- Middle carrier of a three-stage reducer: three planets turn it, and it turns the next sun with up to 83 N m. z = 0 is its front face, toward the output.
- Next sun: 24 teeth, module 1, 20°, tips turned to 25 mm. It enters from z = 0, reaches z = 7.7 and must sit without play.
- Plate of the stage in front: 38 mm bore, rear face at z = 2.76. It turns at another speed.
- Planets: 38 mm across, on a 30 mm orbit from 0°, with 15.2 mm of room from z = 9.5.
- Pins: 11.98 mm thick, starting at z = 3.5; 920 N each.
- Back plate at z = 24.7, with M4 screws on a 72 mm circle from 60°.
- Ring gear round it: 94.5 mm bore. No bearing; the carrier centres itself on its teeth.
- In grease, 600 a year.

The sun already has teeth, so they can serve as the coupling. A matching spline is broached through the carrier, with its root circle at 24.94 mm, 0.06 mm under the sun's tips. The press fit centres the sun and removes play. At 83 N m the 24 teeth carry 6,900 N together, or about 40 MPa on their flanks.

A 36 mm boss, 3.5 mm long, gives the spline length inside the neighbouring plate's bore, with 1 mm of clearance all round. The disc behind it starts at z = 3.5, 0.74 mm clear of that plate.

The body is turned from 42CrMo4 to 86 mm, which leaves 4.25 mm to the ring gear for floating. Three milled slots, 40 mm wide, clear the planets by 1 mm a side, and the three posts between them take the M4 threads. The pin holes are bored to 11.94 mm for a press fit, right through the 6 mm disc.

CAD program (FreeCAD, mm):

```python
"""Second carrier."""

import math
import FreeCAD as App
import Part
from FreeCAD import Vector

BREAK = 0.3  # broken edges
LEAD = 0.5  # lead-in of seats and spigots
PITCH = {4: 0.7, 5: 0.8, 6: 1.0}  # metric coarse threads
DRILL_POINT = 140
MODULE, PRESSURE_ANGLE = 1, 20
SUN_TEETH, PLANET_TEETH = 24, 36  # hobbed and case-hardened, with their flanks not ground
THINNING = 0.035  # on the teeth of suns and ring; the planets' teeth take the rest of each stage's backlash
ORBIT = MODULE * (SUN_TEETH + PLANET_TEETH) / 2
SPLINE_D, SPLINE_BORE = 25, 23  # the sun's teeth with their tips turned down
SPLINE_PRESS = 0.06  # on the ground tips
PIN_D = 12
PIN_PLAY = 0.02  # off the pin: its fit in the back plate
PIN_PRESS = 0.04  # ground to IT5, in a hole bored to IT6
RACE_D = PIN_D - PIN_PLAY
PIN_SEAT_D = RACE_D - PIN_PRESS
SIDE_ROOM = 0.6  # on each side of a planet, for its washer and end play
CAGE_D, WINDOW_W, POST_CIRCLE, POST_FILLET = 86, 40, 72, 0.76
BOSS_D = 36
BOSS_L = 3.5
PLANETS, WIDTH, SEAT, SCREW, THREAD_L = 3, 14, 6, 4, 8
POST_HEIGHT = WIDTH + 2 * SIDE_ROOM
Z_AXIS = Vector(0, 0, 1)


def drilled(screw, thread_l):
    """Depth of the tap drill under a blind thread."""
    return thread_l + 3 * PITCH[screw]


def point_length(drill, angle=DRILL_POINT):
    return drill / 2 / math.tan(math.radians(angle / 2))


def polar(radius, angle):
    return Vector(radius * math.cos(math.radians(angle)), radius * math.sin(math.radians(angle)), 0)


def circle_of(diameter, count, between=False):
    """Evenly spaced points, the first on +x or half a step on."""
    return [polar(diameter / 2, (k + between / 2) * 360 / count) for k in range(count)]


# The sun's hobbed teeth, as gaps in the carrier's bore
radius, alpha = MODULE * SUN_TEETH / 2, math.radians(PRESSURE_ANGLE)
THICKNESS = math.pi * MODULE / 2 - THINNING
FOOT = math.hypot(radius * math.cos(alpha), radius * math.sin(alpha) - MODULE / math.sin(alpha))
HEAD = (SPLINE_D - SPLINE_PRESS) / 2


def tooth_points(k, steps=4):
    """Tooth k, anticlockwise: its rising flank, its crest, its falling flank, and the bottom of the gap after it."""
    base, middle = radius * math.cos(alpha), k * 360 / SUN_TEETH

    def half_angle(r):
        roll = math.acos(base / r)
        return math.degrees(THICKNESS / (MODULE * SUN_TEETH) + math.tan(alpha) - alpha - math.tan(roll) + roll)

    radii = [FOOT + (HEAD - FOOT) * i / steps for i in range(steps + 1)]
    rising = [polar(r, middle - half_angle(r)) for r in radii]
    falling = [polar(r, middle + half_angle(r)) for r in reversed(radii)]
    return rising, polar(HEAD, middle), falling, polar(FOOT, middle + 180 / SUN_TEETH)


def chamfered(corners):
    """Corners (diameter, z) or (diameter, z, chamfer) of an outline, as points in the XZ plane."""
    plain, points = [Vector(c[0] / 2, 0, c[1]) for c in corners], []
    for k, corner in enumerate(corners):
        if len(corner) > 2:
            for n in (k - 1, k + 1):
                direction = plain[n % len(plain)] - plain[k]
                direction.normalize()
                points.append(plain[k] + direction * corner[2])
        else:
            points.append(plain[k])
    return points


def turned(*corners):
    """A turned shape, from the corners of its half section."""
    points = chamfered(corners)
    section = Part.Face(Part.makePolygon(points + [points[0]]))
    return section.revolve(Vector(0, 0, 0), Z_AXIS, 360)


def spline(points):
    curve = Part.BSplineCurve()
    curve.interpolate(points)
    return curve.toShape()


def tooth_outline():
    edges = []
    for k in range(SUN_TEETH):
        rising, crest, falling, bottom = tooth_points(k)
        following = tooth_points((k + 1) % SUN_TEETH)[0][0]
        edges += [
            spline(rising),
            Part.Arc(rising[-1], crest, falling[0]).toShape(),
            spline(falling),
            Part.Arc(falling[-1], bottom, following).toShape(),
        ]
    return Part.Face(Part.Wire(edges))


def window(top):
    """The slot for one planet, from the centre outward, to subtract; the posts stand between the slots."""
    slot = Part.makeBox(CAGE_D, WINDOW_W, 2 * POST_HEIGHT, Vector(0, -WINDOW_W / 2, top - POST_HEIGHT))
    lengthwise = [e for e in slot.Edges if abs(e.CenterOfMass.x - CAGE_D / 2) < 1e-6]
    return slot.makeFillet(POST_FILLET, lengthwise)


def blind_hole(diameter, depth, lead=BREAK):
    """A hole with a chamfered mouth, to subtract; at the disc's full depth it goes right through, and leaves no floor to stop a pin."""
    return turned((0, 0), (diameter + 2 * lead, 0), (diameter, -lead), (diameter, -depth), (0, -depth))


def tapped_hole(screw, thread_l):
    """A blind thread at its major diameter over its tap drill, to subtract."""
    core, depth = screw - PITCH[screw], drilled(screw, thread_l)
    return turned(
        (0, 0), (screw + 2 * BREAK, 0), (screw, -BREAK), (screw, -thread_l), (core, -thread_l), (core, -depth), (0, -depth - point_length(core)))


floor = BOSS_L + SEAT
top = floor + POST_HEIGHT
carrier = turned(
    (SPLINE_BORE, 0, LEAD), (BOSS_D, 0, BREAK), (BOSS_D, BOSS_L), (CAGE_D, BOSS_L, BREAK), (CAGE_D, top, BREAK), (SPLINE_BORE, top))

slot = window(top)
for k in range(PLANETS):
    carrier = carrier.cut(slot.rotated(Vector(0, 0, 0), Z_AXIS, k * 360 / PLANETS))
carrier = carrier.removeSplitter()

pin_hole = blind_hole(PIN_SEAT_D, SEAT)
for point in circle_of(2 * ORBIT, PLANETS):
    carrier = carrier.cut(pin_hole.translated(point + Vector(0, 0, floor)))

screw_hole = tapped_hole(SCREW, THREAD_L)
for point in circle_of(POST_CIRCLE, PLANETS, between=True):
    carrier = carrier.cut(screw_hole.translated(point + Vector(0, 0, top)))

carrier = carrier.cut(tooth_outline().extrude(Vector(0, 0, floor)))

result = carrier.removeSplitter()
Part.show(result)
```
